A surge module's 34 × 34 mm varistor needs a conductor on the face that is disconnected when it overheats; 60,000 a year. It lies between the varistor and a 1.2 mm insulating floor with two windows: from the varistor's centre, one of 12.6 × 7.1 mm is 3 mm toward the module's back and 1.25 mm up, and a round one of 4.6 mm is 12.1 mm toward the front and 2 mm down. Through the first it meets a spring leaf's foot, 10 × 4.5 mm, which lies level with the floor's outer face on 0.1 mm of solder that melts at 138 °C, and through the second a sprung lamp contact; it passes 20 kA surges (8/20 µs) and the varistor's heat, and an insulating slider must later cross both windows unhindered.

This conductor must bring both current and heat to a small solder joint, so I make it of copper, the better for both, and tin it for soldering. It is stamped from 0.76 mm strip as a plate 31 mm square, which collects heat from most of the varistor's face.

Only two places may be exposed, and they lie in the windows of a 1.2 mm floor. I emboss two pads 1.1 mm high from the plate itself. With 0.1 mm of solder on top, the leaf's foot comes level with the floor. Once the leaf has lifted, the pads remain just below the surface and cannot catch the slider.

The large pad's top is 10 × 4.5 mm, the size of the leaf's foot. The round one is 2 mm across for the lamp contact. Their flanks slope at 45°, so the copper is drawn gently and not sheared. At the plate the pads measure 12.2 × 6.7 mm and 4.2 mm, which leaves 0.2 mm all round in the windows. The rest of the plate stays behind the insulating floor.

The model, in CadQuery:

```python
"""Electrode. Only its two raised pads are bare: one for the leaf, one for the status contact.

The origin is the middle of the module's face: x runs from the varistor toward the leaf, y to the module's back, z up.
The varistor's centre lies at y = 28, z = -11.
"""

import cadquery as cq

CU, BRASS = 0.76, 1.21  # strip of the electrodes, half-hard strip of the terminals
MOV_Y = 28
MOV_Z = -11
PLATE = 31
BED = -BRASS / 2  # outer face of the insulating floor: the terminals lie on it and the slider runs on it
FRAME_T = 1.2
PLATE_X = BED - FRAME_T
TRIP_Y = 31  # middle of leaf and slider
FUSE_W = 10
FUSE_FOOT = (-12, -7.5)
ALLOY_T = 0.1
STATUS_Y = 15.9
STATUS_Z = -13
STATUS_PAD = 2
PAD_H = FRAME_T - ALLOY_T  # raised pads of the electrode


def pads(x):
    """Both raised pads, standing on level x with flanks at 45 degrees."""
    foot = (
        cq.Sketch()
        .rect(FUSE_W + 2 * PAD_H, FUSE_FOOT[1] - FUSE_FOOT[0] + 2 * PAD_H)
        .vertices()
        .fillet(0.5 + PAD_H)
    )
    main = (
        cq.Workplane("YZ", origin=(x, TRIP_Y, sum(FUSE_FOOT) / 2))
        .placeSketch(foot)
        .extrude(PAD_H, taper=45)
    )
    status = (
        cq.Workplane("YZ", origin=(x, STATUS_Y, STATUS_Z))
        .circle(STATUS_PAD / 2 + PAD_H)
        .extrude(PAD_H, taper=45)
    )
    return main.union(status)


plate = (
    cq.Workplane("YZ", origin=(PLATE_X - CU, MOV_Y, MOV_Z))
    .rect(PLATE, PLATE)
    .extrude(CU)
    .edges("|X")
    .fillet(3)
)

result = plate.union(pads(PLATE_X)).cut(pads(PLATE_X - CU))
```
